- Second grid of an ion source. It pulls beamlets out of a first grid and stands at down to -500 V.
- Datum: a point C on the beam axis; heights above C.
- First grid: a dome about C, outer radius 133.5, at up to 1,200 V. About 1,600 holes of 2.4 mm lie on radii of C, in staggered rows along 0°, with one hole on the axis. At radius 135 they are 3.35 mm apart in plan, within 70.5 mm of the axis. Gap needed: 1 mm.
- Its flat rim has its top at 104. Twelve 5 mm balls between the rims have centres at height 105.5, radius 96, at 7.5° + 30° steps. They must locate this grid, at 80 N each.
- A steel ring, 167 mm bore and 210 mm outside, presses from above at 107.5. Over each ball its underside has a radial track, 3.2 mm wide, 4.7 mm long and 1 mm deep.
- Six insulators, 8 mm across, pass at radius 92, at 52.5° + 60° steps. A 5.5 mm hexagon post passes at radius 94, 262.5°. The first grid's own post, at radius 94, 202.5°, ends at height 103.5.
- About 350 °C, under ion bombardment.
- 120 a year.

Gap and hole alignment must survive heating, so this grid follows the first one's shape about the same centre. Its inner radius is 134.5 mm, which leaves 1 mm.

Molybdenum expands little and sputters slowly. Sheet of 0.5 mm is spun hot and stress relieved, then drilled. Each hole lies on a radius of C, in line with its partner. The holes are 2 mm, smaller than the first grid's 2.4 mm, which holds back gas and leaves webs of 1.35 mm to wear.

The dome runs through a 3 mm blend into a flat rim, from radius 82.5 to 105, that the steel ring can clamp. Twelve 4 mm seats are reamed in it. The edge of each seat meets its 5 mm ball 1.5 mm above the ball's centre, which puts the rim's underside at 107 and locates the grid without play. The ball's crown stands 0.5 mm above the rim, in the steel ring's track, so the ring presses on the rim and not on the balls. Holes of 10 mm and 12 mm clear the insulators and the post. Both grids share one pattern of rim holes, so a second 12 mm hole lies over the first grid's post, and nothing passes through it.

The part in CadQuery (millimetres):

```python
"""Accelerator grid."""

from math import acos, cos, hypot, pi, radians, sin, sqrt
import cadquery as cq


def spaced(count, first):
    return [first + 360 * i / count for i in range(count)]


BODY_H = 251
PLATE_T = 6
PLATE_Z = BODY_H - PLATE_T
BOLT_R = 92
STACK_ANGLES = spaced(6, 52.5)
DOME_R, DOME_TOP, GRID_SECTORS = 135, 263.5, 12
HOLE_PITCH, FIELD_R, ACCEL_HOLE = 3.35, 70.5, 2
GRID_T = 0.5
GRID_R = 105
GRID_BLEND = 3
DOME_Z = DOME_TOP - DOME_R
BALL_SEAT = 4
BALL_R = 96
BALL_ANGLES = spaced(12, 7.5)
SPACER_H = 3
SUPPORT_T = 6
ACCEL_SUPPORT_Z = PLATE_Z - SPACER_H - SUPPORT_T
ACCEL_Z = ACCEL_SUPPORT_Z - GRID_T
ACCEL_DOME = DOME_R - GRID_T
STEM_ROOM = 10
POST_R = 94
ACCEL_POST = 262.5
SCREEN_POST = 202.5
POST_ROOM = 12


def polar(r, angle):
    return r * cos(radians(angle)), r * sin(radians(angle))


def circle_of(r, angles):
    return [polar(r, a) for a in angles]


def beamlets():
    """The direction of each pair of grid holes from the dome's centre; staggered rows in plan."""
    n = int(2 * FIELD_R / HOLE_PITCH)
    plan = [(HOLE_PITCH * (i + j % 2 / 2), HOLE_PITCH * j * sin(pi / 3)) for j in range(-n, n) for i in range(-n, n)]
    return [cq.Vector(x, y, sqrt(DOME_R**2 - x * x - y * y)) / DOME_R for x, y in plan if hypot(x, y) < FIELD_R]


def dome_line(dome_r, rim_z, lift=0):
    """Points along a grid's underside from crown to edge, or the face that lies so much above it, about the dome's centre."""
    rim = rim_z - DOME_Z
    slope = acos((rim + GRID_BLEND) / (dome_r + GRID_BLEND))
    crown_r, blend_r = dome_r + lift, GRID_BLEND - lift
    blend_x, blend_z = (dome_r + GRID_BLEND) * sin(slope), rim + GRID_BLEND
    crown = [(crown_r * sin(a), crown_r * cos(a)) for a in (0, slope / 2, slope)]
    blend = [(blend_x - blend_r * sin(a), blend_z - blend_r * cos(a)) for a in (slope / 2, 0)]
    return crown + blend + [(GRID_R, rim + lift)]


RIM_HOLES = [(BALL_SEAT, BALL_R, BALL_ANGLES), (STEM_ROOM, BOLT_R, STACK_ANGLES), (POST_ROOM, POST_R, [ACCEL_POST, SCREEN_POST])]
dome_r = ACCEL_DOME
rim_z = ACCEL_Z
hole_d = ACCEL_HOLE

under, over = dome_line(dome_r, rim_z), dome_line(dome_r, rim_z, GRID_T)

# one hole, on a radius of the dome
aperture = cq.Workplane("XY").workplane(offset=dome_r - GRID_T).circle(hole_d / 2).extrude(3 * GRID_T).val()

sector = (
    cq.Workplane("XZ")
    .moveTo(*under[0])
    .threePointArc(under[1], under[2])
    .threePointArc(under[3], under[4])
    .lineTo(*under[5])
    .lineTo(*over[5])
    .lineTo(*over[4])
    .threePointArc(over[3], over[2])
    .threePointArc(over[1], over[0])
    .close()
    .revolve(360 / GRID_SECTORS, (0, 0), (0, 1))
    .val()
)

# one shell, in sectors that keep their own faces
sectors = [sector.moved(cq.Location((0, 0, 0), (0, 0, 1), a)) for a in spaced(GRID_SECTORS, 0)]
p = cq.Workplane(obj=sectors[0].fuse(*sectors[1:]))

for d, r, angles in RIM_HOLES:
    holes = (
        cq.Workplane("XY", origin=(0, 0, rim_z - DOME_Z))
        .pushPoints(circle_of(r, angles))
        .circle(d / 2)
        .extrude(2 * GRID_T, both=True)
    )
    p = p.cut(holes, clean=False)

apertures = [aperture.moved(cq.Location(cq.Plane((0, 0, 0), normal=way))) for way in beamlets()]
p = p.cut(cq.Workplane("XY").newObject(apertures), clean=False)

result = p
```
